The back guard of a trolley's deck stands outside two 22 mm posts, and goods leaning on it must not push it away from them. From the guard's middle (x along, y inward), a post is at (330, 17.2) and the guard's 3.2 mm uprights are at x = 200 and 250, with inner faces at y = 6.2. Another mesh guard crosses at x = 347, where a cell is open from y = 21 to 67 and from 52 to 98 mm above the bottom wire. The loads are light, the use is indoors, and each of the 16,000 made a year serves one post.

To hold the guard, something fixed to it must pass on the inner side of the post. A hairpin of 5 mm S355 wire does that in one CNC bent piece. Its legs are 24 mm apart and cross two uprights, so four welds hold it against twisting.

From the guard it slants in at 45°, 1.5 mm clear of the post, then runs parallel to the guard at y = 38.2. Its round nose ends at x = 356.5, 26.5 mm beyond the post's centre, so the guard cannot slip off sideways with small play. There it stands in the open cell of the crossing guard. The hairpin is 29 mm high over the wire, so it fits between that cell's rails when it is set about 82 mm up.

The bends at both ends of the slant have a 6 mm centreline radius and the round nose has 12 mm, and the piece is powder coated with its guard.

The part in CadQuery (millimetres):

```python
"""Post hook. x and y run from the guard's middle; z = 0 is midway between the legs, about 82 mm above the guard's bottom wire."""

from math import cos, radians, sin, tan
import cadquery as cq

TUBE = 22
POST_Y = 330
FRAME_D = 6
HAIRPIN_D = 5
GRID_D = 3.2
WIRE_R = 6
WIRE_TIP = 0.5
MESH = 50
PANEL_PLAY = 1.5
UPRIGHT_Y = (FRAME_D + GRID_D) / 2
HAIRPIN_Y = UPRIGHT_Y + (GRID_D + HAIRPIN_D) / 2
POST_IN = UPRIGHT_Y + (GRID_D + TUBE) / 2  # the outermost uprights bear on the posts
HAIRPIN_W, HAIRPIN_TAIL = 24, 6
HOOK_SLANT = 45
HOOK_WRAP = 21
HOOK_NOSE = 24


def hairpin_path(plan):
    """Two legs, one above the other, that follow the plan and meet in a half round at its last point."""
    plan = [cq.Vector(*p) for p in plan]
    tip, r = plan[-1], HAIRPIN_W / 2
    root = tip - (tip - plan[-2]).normalized() * r
    leg, rise = [*plan[:-1], root], cq.Vector(0, 0, r)
    lower = cq.Wire.makePolygon([p - rise for p in leg]).fillet(WIRE_R)
    bend = cq.Edge.makeThreePointArc(root - rise, tip, root + rise)
    upper = cq.Wire.makePolygon([p + rise for p in leg[::-1]]).fillet(WIRE_R)
    return cq.Wire.assembleEdges([*lower.Edges(), bend, *upper.Edges()])


def round_post(post, slant, y):
    """Where a hairpin leaves the panel at that slant to pass close by the post, and where it has come in as far as y."""
    a = radians(slant)
    x = post - ((TUBE + HAIRPIN_D) / 2 + PANEL_PLAY + (POST_IN - HAIRPIN_Y) * cos(a)) / sin(a)
    return [(x, HAIRPIN_Y), (x + (y - HAIRPIN_Y) / tan(a), y)]


def hook_path():
    y = POST_IN + HOOK_WRAP
    return hairpin_path([(4 * MESH - HAIRPIN_TAIL, HAIRPIN_Y), *round_post(POST_Y, HOOK_SLANT, y), (POST_Y + HOOK_NOSE, y)])


result = (
    cq.Workplane("YZ", origin=(4 * MESH - HAIRPIN_TAIL, HAIRPIN_Y, -HAIRPIN_W / 2))
    .circle(HAIRPIN_D / 2)
    .sweep(hook_path())
    .faces("%PLANE")
    .edges()
    .chamfer(WIRE_TIP)
)
```
